A pocket tool's steel handle needs a warm, non-slip surface on its side. Datum: the jaw pivot, x toward the free end, y outward, z up from the handle's flat wall.

- The wall reaches from x = -6.7 to 66.9 and from y = -9.3 to 8.
- Pivot barrels of 3.9 mm pass through at (0, 0) and (60.5, -3). They press the layers together with 135 N and 33 N.
- A 1 mm metal plate lies on top. Its inner edge runs through (6, -5.3), (17, -0.7), (35.4, -4.6), (44.5, 0.6) and (58, -8.8), and its outer edge near the jaw through (13.8, 5.5), (6, 2.1) and (-2.4, 5.3). It has a window with round ends, R1.4 about (44, 4.1) and R2.35 about (56.2, 0.8).
- On the plate, each pivot ends in a steel head, 6 mm wide and 1.3 mm high.
- The hand must feel this part wherever the plate leaves room.
- Sweat, rain, -10 to 40 °C.
- 400,000 a year, in this hand.

PA6, injection moulded, is tough, light and warm to touch. Its weakness is that it swells in damp heat, by an estimated 0.5 mm between the pivots, so it isn't glued to the steel.

The three raised areas stand on one 0.6 mm web, which the pivots clamp between wall and plate. A 4.2 mm round hole fixes the part at the end pivot. At the jaw pivot a slot of 5.2 x 4.2 mm gives the 3.9 mm barrel 0.65 mm each way.

The raised areas follow the plate's edges with 0.1 mm of clearance and stand 2.0 mm above the wall, 0.4 mm proud of the plate, so the hand meets plastic before the plate. Only the two pivot heads stand higher, 0.9 mm above the plastic. When the part swells further than that clearance, the web between the areas is slightly squeezed.

The back is flat and nothing undercuts, so a plain two-part mould will do. Shallow dished chamfers run off the edges, and a 0.4 mm groove crosses the inner area.

CAD program (FreeCAD, mm):

```python
"""Left grip."""

import FreeCAD as App
import Part
from FreeCAD import Vector

END_PIVOT = (60.5, -3)
BACK = 8
FLOOR_TO = 39.5
SCALE_T, WEB, PROUD, SWOOSH_DEPTH = 1, 0.6, 0.4, 0.4
GRIP_HOLE, GRIP_SLOT = 4.2, 5.2  # the grip is fixed at the end pivot; a slot at the jaw pivot lets the nylon swell and shrink
NOSE = [(-4, 4.9), (-5.1, 3.7), (-6, 1.7), (-6.7, -1.5), (-6.2, -3.8), (-4.9, -5.4), (-3, -6.5), (0, -7.1), (4.7, -7.4)]
OVAL = [(8, -5.6), (12.5, -4.8), (17, -5.7), (20, -7.3)]
GAP = [(23, -6.4), (28, -6), (36, -6.5), (45, -7.9), (53, -9.25)]
TOE = (58, -8.8)
TAIL = [(61, -8.2), (64, -6.7), (66, -4.8), (66.9, -2), (66, 1), (64, 2.9), (61, 4.4), (56, 5.9), (50, 7.2), (45, 7.85), (FLOOR_TO, BACK)]
HORN, HEEL = (15.3, BACK), (-2.4, 5.3)
SCALLOP = [(12.5, 6.5), (9, 5.2), (5, 4.7), (1, 4.8), HEEL]
WAIST = [(6, -5.3), (8, -3.2), (12, -1.2), (17, -0.7), (22, -1), (28, -2.3), (35.4, -4.6)]
LOBE = [(38, -1.8), (41, -0.1), (44.5, 0.6), (48, 0), (52, -1.8), (56, -5.6), TOE]
CRESCENT = [(13.8, 5.5), (10, 2.9), (6, 2.1), (2.5, 2.5), (0, 3.5), HEEL]
PAD_ENDS = [((44, 4.1), 1.4, 90, 180), ((56.2, 0.8), 2.35, -130, 205)]  # centre, radius, start, sweep
SWOOSH = [[(48.7, -4.1), (53.8, -10)], [(56.3, -10)], [(50, -3), (43.2, -0.1)]]
DISHES = [[(12.4, -17, 12), (12.4, -12, 9)], [(31, -66.5, 60), (33, -46.8, 42)], [(3, 26, 21), (3, 26, 22.5)]]  # the grip's chamfers: x, y, radius at foot and crest
UP = Vector(0, 0, 1)


def outline(*runs, z=0):
    start = Vector(*runs[-1][-1], z)
    edges = []
    for run in runs:
        points = [start] + [Vector(x, y, z) for x, y in run]
        if len(run) > 1:
            curve = Part.BSplineCurve()
            curve.interpolate(points)
        else:
            curve = Part.LineSegment(*points)
        edges.append(curve.toShape())
        start = points[-1]
    return Part.Face(Part.Wire(edges))


def wall_outline():
    return outline(NOSE, OVAL, GAP, [TOE], TAIL, [HORN], SCALLOP)


def pad_outline():
    ends = [
        Part.makeCircle(r, Vector(*centre, 0), UP, start, start + sweep)
        for centre, r, start, sweep in PAD_ENDS
    ]
    edges = []
    for a, b in (ends, ends[::-1]):
        side = Part.BSplineCurve()
        side.interpolate(
            Points=[a.valueAt(a.LastParameter), b.valueAt(b.FirstParameter)],
            InitialTangent=a.tangentAt(a.LastParameter),
            FinalTangent=b.tangentAt(b.FirstParameter),
        )
        edges += [a, side.toShape()]
    return Part.Face(Part.Wire(edges))


def scale_outline():
    return outline(NOSE, WAIST, LOBE, TAIL, [HORN], CRESCENT)


def grown(face, distance, spans=60):
    """The face offset by distance, with plain splines for edges."""
    edges = []
    for edge in face.makeOffset2D(distance).Wires[0].OrderedEdges:
        first, last = edge.ParameterRange
        points = [edge.valueAt(first + (last - first) * i / spans) for i in range(1, spans)]
        curve = Part.BSplineCurve()
        curve.interpolate([edge.firstVertex().Point] + points + [edge.lastVertex().Point])
        edges.append(curve.toShape())
    return Part.Face(Part.Wire(edges))


top = WEB + SCALE_T + PROUD

# room for the metal plate (the scale), which surrounds the pad
room = grown(scale_outline(), 0.1).cut(grown(pad_outline(), -0.1))
pocket = room.extrude(UP * top).translated(UP * WEB)

part = wall_outline().extrude(UP * top).cut(pocket)
pad_top = max(part.Faces, key=lambda f: (round(f.CenterOfMass.z, 3), f.CenterOfMass.x))
part = part.makeFillet(0.35, pad_top.Edges)

for dish in DISHES:
    rings = [
        Part.Wire(Part.makeCircle(r, Vector(x, y, z), UP))
        for (x, y, r), z in zip(dish, (WEB + 0.1, top + 0.1))
    ]
    part = part.cut(Part.makeLoft(rings, True))

part = part.cut(outline(*SWOOSH, z=top - SWOOSH_DEPTH).extrude(UP * top))

r = GRIP_HOLE / 2
x = GRIP_SLOT / 2 - r
slot = Part.Wire([
    Part.makeCircle(r, Vector(-x, 0, 0), UP, 90, 270),
    Part.makeLine(Vector(-x, -r, 0), Vector(x, -r, 0)),
    Part.makeCircle(r, Vector(x, 0, 0), UP, -90, 90),
    Part.makeLine(Vector(x, r, 0), Vector(-x, r, 0)),
])
part = part.cut(Part.Face(slot).extrude(UP * top))

result = part.cut(Part.makeCylinder(r, top, Vector(*END_PIVOT, 0)))
Part.show(result)
```
